- Wraps the nose of a robot's forearm and hides the bushing towers, so that fingers stay out. 400 a year.
- Datum: tool axis x = y = 0, forearm's underside z = 0, elbow toward +x.
- It fits round a housing plate, z −12 to −1.5. Outline corners: (142.3, ±129.2), (74.4, ±129.2), (−65.7, ±32.3), each rounded by 2.9 mm. The plate returns inward at the rear to (130.7, ±86).
- M3 threads in that plate's edge at z = −6: at x = 103 on both sides, at x = 0 on both slanting flanks, and in the middle of the front.
- A second plate with the same outline, 0.5 mm smaller, ends at z = 84. Cover up to there.
- The forearm, 168 mm wide, enters from the rear.
- Another arm passes below at z = −14.
- Hands touch it; it carries no working load.

It is a tall band round a fixed outline, open at the rear. One strip of 1.21 mm steel with six bends makes it, without a mould.

- The band is 96 mm high, from z = −12 to 84. It covers both plates and stays 2 mm above the passing arm.
- It follows the housing with a 0.1 mm gap, so the plate gives it its shape and backs it up.
- Its ends stop at y = ±86, 2 mm clear of the forearm.
- Five screws along the lower edge are enough for a part that carries no load. Their holes are 4 mm for M3, which takes up the error of the four bends between them.
- People touch the edges, so they are brushed down by 0.3 mm on the flat blank, before bending. This takes in the four upright edges at the band's two ends: with only the upper and lower edges broken, they would stay sharp where hands touch them.
- Powder coating finishes it. On the inside its 0.06 to 0.1 mm takes up most or all of the gap to the housing; the open band springs enough to go on all the same.

The part in build123d (millimetres):

```python
"""Guide skirt."""

import math
from build123d import *

def polar(radius, angle):
    return radius * math.cos(math.radians(angle)), radius * math.sin(math.radians(angle))


def both_sides(*points):
    return [(x, side * y) for x, y in points for side in (1, -1)]


def symmetric(*half):
    """The corners (x, y, radius) of an outline, from those of its +y half."""
    return [*half, *((x, -y, r) for x, y, r in reversed(half) if y)]


def inset(corners, by):
    """An anticlockwise outline with every side moved inward."""
    moved = []
    for before, (x, y, r), after in zip(corners[-1:] + corners, corners, corners[1:] + corners):
        a, b = Vector(before[1] - y, x - before[0]).normalized(), Vector(y - after[1], after[0] - x).normalized()
        step = (a + b) * (by / (1 + a.dot(b)))
        moved.append((x + step.X, y + step.Y, max(r - math.copysign(1, a.cross(b).Z) * by, 1) if r else 0))
    return moved


def rise(run, angle):
    return run * math.tan(math.radians(angle))


THIN = 1.21
BEND_R = 3
FRAME_H = 84
GUIDES = both_sides((103, 107))
SKIRT = symmetric((132, 86, 0), (144, 130.5, BEND_R + THIN), (74, 130.5, BEND_R + THIN), (-67, 33, BEND_R + THIN))
HOUSING_T = 12
SKIRT_SCREW_Z = -6
SKIRT_HOLE = 4
SKIRT_BREAK = 0.3  # the blank's edges are brushed down all round before it is bent
DOWN = (Align.CENTER, Align.CENTER, Align.MAX)


def outline(corners, plane=Plane.XY):
    """A polygon with the radius given at each corner."""
    with BuildSketch(plane) as sketch:
        Polygon(*(corner[:2] for corner in corners), align=None)
        for x, y, *radius in corners:
            if radius and radius[0]:
                fillet(sketch.vertices().sort_by_distance((x, y, 0))[0], radius[0])
    return sketch.sketch


def level(z):
    return Plane.XY.offset(z)


def bored(d, depth, lead_in=0):
    """A flat-bottomed bore at the current places."""
    Cylinder(d / 2, depth, align=DOWN, mode=Mode.SUBTRACT)
    if lead_in:
        Cone(d / 2 - lead_in, d / 2 + lead_in, 2 * lead_in, align=DOWN, mode=Mode.SUBTRACT)


def skirt_screws(depth=0):
    """Places on the skirt's outside: one beside each guide, one on each flank beside the main shaft, one in front."""
    (x1, y1, _), (x2, y2, _) = SKIRT[2:4]
    flank = math.degrees(math.atan2(y1 - y2, x1 - x2))
    half = [(GUIDES[0][0], y1, 0), (0, y2 - rise(x2, flank), flank)]
    places = [(x, y, turn, side) for x, y, turn in half for side in (1, -1)] + [(x2, 0, 90, 1)]
    return [Plane((x, side * y, SKIRT_SCREW_Z), x_dir=(0, 0, 1), z_dir=(-polar(1, turn)[1], side * polar(1, turn)[0], 0)).offset(-depth).location for x, y, turn, side in places]


(x0, y0, _), (x1, y1, _) = SKIRT[:2]
across = Vector(y0 - y1, x1 - x0).normalized() * THIN
inner_end = both_sides((x0 + across.X, y0 + across.Y))
with BuildPart() as skirt:
    extrude(outline([*SKIRT, inner_end[1], *inset(SKIRT, THIN)[-2:0:-1], inner_end[0]], level(-HOUSING_T)), HOUSING_T + FRAME_H, dir=(0, 0, 1))
    upright = skirt.edges().filter_by(Axis.Z).filter_by(lambda e: abs(abs(e.center().Y) - y0) < 1)  # at the band's two ends
    chamfer(skirt.faces().filter_by(Axis.Z).edges() + upright, SKIRT_BREAK)
    with Locations(skirt_screws()):
        bored(SKIRT_HOLE, THIN)

result = skirt.part
```
